When its latch lets go, the handle of a drive tray should swing open by itself through 90 degrees and stay there. The spring sits round the handle's pivot, on a sleeve 5.4 mm in diameter, in a space 4.7 mm high. A fixed wall stands 3.9 mm to the left of the pivot's axis and runs rearward; the handle offers a pocket whose front wall is 6.7 mm in front of the axis and which reaches from 5 to 15 mm to the right. At least 6 N mm must remain when open, and no more than 30 N mm is wanted when shut, so that closing stays easy. The need is 200,000 a year.

A torsion spring fits round the pivot and needs no anchor but its two legs. With the handle shut it has 5.2 turns of 0.6 mm spring wire at 3.2 mm mean radius, and the program draws it so. It must be made to its free shape, which has 130 degrees less: 4.84 turns at 3.44 mm mean radius. The coils stand about 4 mm high, and their inside, 5.8 mm when shut, clears the sleeve by 0.2 mm all round. Shutting winds the spring up and narrows it, so this is the tightest state.

The rate is about 11 N mm per radian. Wound up by 130 degrees when shut it gives 25 N mm; 40 degrees remain when open, for 8 N mm. The shut stress is 25 / 0.0212 mm³ = 1,180 MPa, which spring wire this thin can bear.

One straight leg, 14 mm long, lies along the fixed wall. The other, 12.8 mm long, reaches into the handle's pocket and pushes its front wall outward. Both legs are level, so the wire is wound and cut without hooks, then blackened.

CAD program (CadQuery, mm):

```python
"""Handle spring, drawn wound up as it sits with the handle shut, not in its free shape."""

import math

import cadquery as cq

TWIST_WIRE = 0.6
TWIST_R = 3.2
TWIST_PITCH = 0.65
TWIST_ANGLE = 1874
TWIST_LEGS = (14, 12.8)


def twist_path():
    """The handle spring's middle line: a level leg, right-hand coils up the z axis, and a level leg."""
    helix = cq.Wire.makeHelix(TWIST_PITCH, TWIST_PITCH * TWIST_ANGLE / 360, TWIST_R)
    coil = helix.rotate(cq.Vector(0, 0, 0), cq.Vector(0, 0, 1), 180).Edges()[0]
    start, end = coil.startPoint(), coil.endPoint()
    angle = math.radians(TWIST_ANGLE)
    first = cq.Vector(0, TWIST_LEGS[0], 0)
    last = cq.Vector(math.sin(angle), -math.cos(angle), 0) * TWIST_LEGS[1]
    return cq.Wire.assembleEdges(
        [cq.Edge.makeLine(start + first, start), coil, cq.Edge.makeLine(end, end + last)]
    )


result = (
    cq.Workplane("XZ", origin=(-TWIST_R, TWIST_LEGS[0], 0))
    .circle(TWIST_WIRE / 2)
    .sweep(twist_path(), isFrenet=True, transition="transformed")
)
```
